Design the cover over a robot's front roller brush; it keeps spray and bristles in. Datum: the module beam's rear face, x forward, z up from the glass, y from the middle.

- The roller is 130 mm across, with its axis at x 95, z 65.
- The beam fills x 0 to 20, z 62 to 102. An 8 mm tube lies on top of it, up to z 111. Its rear slot takes M5 screws at z 92. Arms occupy y ±288 to ±331 there, and a handle's feet reach up to z 80.
- End plates and a middle rib offer flange faces for M4 screws: z 175.5 at x 160, and x 23.5 at z 138, at y 0 and ±559. The end plates also have x 229.5 at z 100.
- A spray bar hangs behind the front face, at z 87 to 107, and sprays down.
- The end plates' outer faces are at y ±571.
- Stay inside x 245 and z 190. Sun and water. 200 a year.

The flange faces already give a back wall, a top and a front, so one folded sheet can follow them, 1,132 mm long. A 45 degree face joins top and front. It cuts off the corner where the hood would strike first, and its two folds stiffen the long front edge, which ends at z 86 so that the spray passes.

At the back the sheet steps over the beam in a ledge at z 118. That leaves 14.5 mm above the beam, enough for the tube. Five tabs turn down behind the beam and are screwed into its slot. They leave gaps for the arms and stop at z 81, 1 mm above the handle's feet. At z 80 there is no gap at all: a small error in the folds, or the powder coat, sets the tabs on the feet.

The tabs cover 378 mm of the hood's length. Over the other 754 mm the sheet alone leaves the 14.5 mm above the beam open to the rear, and spray and loose bristles get out there. So a self-adhesive EPDM foam strip, 15 mm wide and 16 mm high, goes under the ledge between the tabs and from the outer tabs to the hood's ends, cut out round the tube. It is stuck on after the powder coat, and the beam squeezes it by 1.5 mm.

Laser cutting and folding suit 200 a year. 5052 takes the bends at an inside radius of one thickness, and 1.52 mm is enough with the rib in the middle. The long cut edges are broken by 0.3 mm, for hands and for the white powder coat.

The model, in build123d:

```python
"""Front hood."""

from build123d import *

COVER_T = 1.52  # 5052 covers
NECK = 0.8  # a cut edge stands clear of the bend beside it
CLEAR = {3: 3.4, 4: 4.5, 5: 5.5, 6: 6.6, 8: 9.0}
EDGE_BREAK = 0.3  # brushed onto the cut edges of sheet that is too large to tumble
SLOT_PITCH = 20
BONE_Z = 82
BONE_UP = BONE_Z + SLOT_PITCH / 2
HOOD_Y, HOOD_TOP, HOOD_WALL, HOOD_CREASE, HOOD_NOSE, HOOD_LIP, LEDGE_Z, HOOD_TAB_Z = 566, 177, 22, 177, 231, 86, 118, 81  # the tabs end 1 mm above the handle's feet
HOOD_TABS = ((-371, 76), (-160, 70), (0, 86), (160, 70), (371, 76))  # middle, width
TAB_SCREWS_Y, SPARE_HOLE_Y = (-371, -160, 0, 160, 364), 378
HOOD_SCREW_Y, TOP_SCREW_X, WALL_SCREW_Z, NOSE_SCREW_Z = 559, (160, 98), 138, 100
X, Y, Z = Vector(1, 0, 0), Vector(0, 1, 0), Vector(0, 0, 1)
BASE = (Align.CENTER, Align.CENTER, Align.MIN)


def at(x, y, z, axis=Z, x_dir=None):
    """A place whose +z points along axis."""
    return Plane((x, y, z), x_dir or (Y if abs(axis.X) > 0.9 else X), axis).location


def outline(corners):
    """A face through corners (x, y); a third number rounds the corner, a negative one chamfers it."""
    with BuildSketch() as sketch:
        Polygon(*[c[:2] for c in corners], align=None)
        for x, y, size in (c for c in corners if len(c) > 2):
            corner = sketch.vertices().sort_by_distance((x, y, 0))[0]
            if size > 0:
                fillet(corner, size)
            else:
                chamfer(corner, -size)
    return sketch.sketch


def strip(points, t):
    """The section of a sheet that lies left of points, folded with an inside radius of one thickness."""
    ways = [(Vector(*b) - Vector(*a)).normalized() for a, b in zip(points, points[1:])]
    near, far = [], []
    for point, before, after in zip(points, ways[:1] + ways, ways + ways[-1:]):
        turn = before.cross(after).Z
        other = Vector(*point) + Z.cross(before + after) * (t / (1 + before.dot(after)))
        radii = [(), ()] if abs(turn) < 1e-6 else [(2 * t,), (t,)] if turn > 0 else [(t,), (2 * t,)]
        near.append((*point, *radii[0]))
        far.append((other.X, other.Y, *radii[1]))
    return outline(near + far[::-1])


def flange(middle, out, inside, width, t, leg, radius=None, wings=0):
    """A right-angle bend and its leg. It starts at middle on the sheet's inner face, heading out, and turns toward inside."""
    r, plane = radius or t, Plane(middle, out, out.cross(inside))
    with BuildPart() as part:
        with BuildSketch(plane):
            with Locations((0, r)):
                Circle(r + t)
                Circle(r, mode=Mode.SUBTRACT)
                Rectangle(r + t, r + t, align=(Align.MIN, Align.MAX), mode=Mode.INTERSECT)
        extrude(amount=width / 2, both=True)
        with Locations(plane.location * Pos(r, r)):
            Box(t, leg, width + 2 * wings, align=(Align.MIN, Align.MIN, Align.CENTER))
    return part.part


def cut_edges(sheet):
    """The long edges where the two sides of a folded sheet meet its cut outline; round holes stay sharp."""
    sides, meeting, found = list(sheet.faces().sort_by(SortBy.AREA)[-2:]), {}, []
    for face in sheet.faces():
        for edge in face.edges():
            meeting.setdefault(edge, []).append(face)
    for side in sides:
        for edge in side.edges():
            beyond = next(face for face in meeting[edge] if face != side)
            if beyond.normal_at(edge @ 0.5).dot(side.normal_at(edge @ 0.5)) > 0.999:
                sides += [beyond] * (beyond not in sides)
            elif edge.length > 15 and not edge.is_closed:
                found.append(edge)
    return ShapeList(found)


def holes(points, along, d, depth):
    with Locations(*[at(*p, along) for p in points]):
        Cylinder(d / 2, depth, align=BASE, mode=Mode.SUBTRACT)


brushed = True
end = 0
brushed = brushed

t, knee = COVER_T, HOOD_TOP - (HOOD_NOSE - HOOD_CREASE)
ends = (-HOOD_SCREW_Y, HOOD_SCREW_Y)
with BuildPart() as part:
    section = strip([(HOOD_NOSE, HOOD_LIP), (HOOD_NOSE, knee), (HOOD_CREASE, HOOD_TOP), (HOOD_WALL, HOOD_TOP), (HOOD_WALL, LEDGE_Z), (t + NECK, LEDGE_Z)], t)
    extrude(Plane.XZ * section, HOOD_Y, both=True)
    # the foam strip under the ledge, between the tabs and out to the hood's ends, is not drawn
    for y, width in HOOD_TABS:
        with Locations((t, y, LEDGE_Z - t)):
            Box(NECK, width, t, align=(Align.MIN, Align.CENTER, Align.MIN))
        add(flange((t, y, LEDGE_Z - t), -X, -Z, width, t, LEDGE_Z - HOOD_TAB_Z - 2 * t))
    fillet(part.edges().filter_by(Axis.X).group_by(Axis.Z)[0], 4)
    holes([(0, y, BONE_UP) for y in (*TAB_SCREWS_Y, SPARE_HOLE_Y)], -X, CLEAR[5], t)
    holes([(TOP_SCREW_X[end], y, HOOD_TOP) for y in (0, *ends)], -Z, CLEAR[4], t)
    holes([(HOOD_WALL, y, WALL_SCREW_Z) for y in (0, *ends)], X, CLEAR[4], t)
    holes([(HOOD_NOSE, y, NOSE_SCREW_Z) for y in ends], -X, CLEAR[4], t)
    if brushed:
        chamfer(cut_edges(part.part), EDGE_BREAK)

result = part.part
```
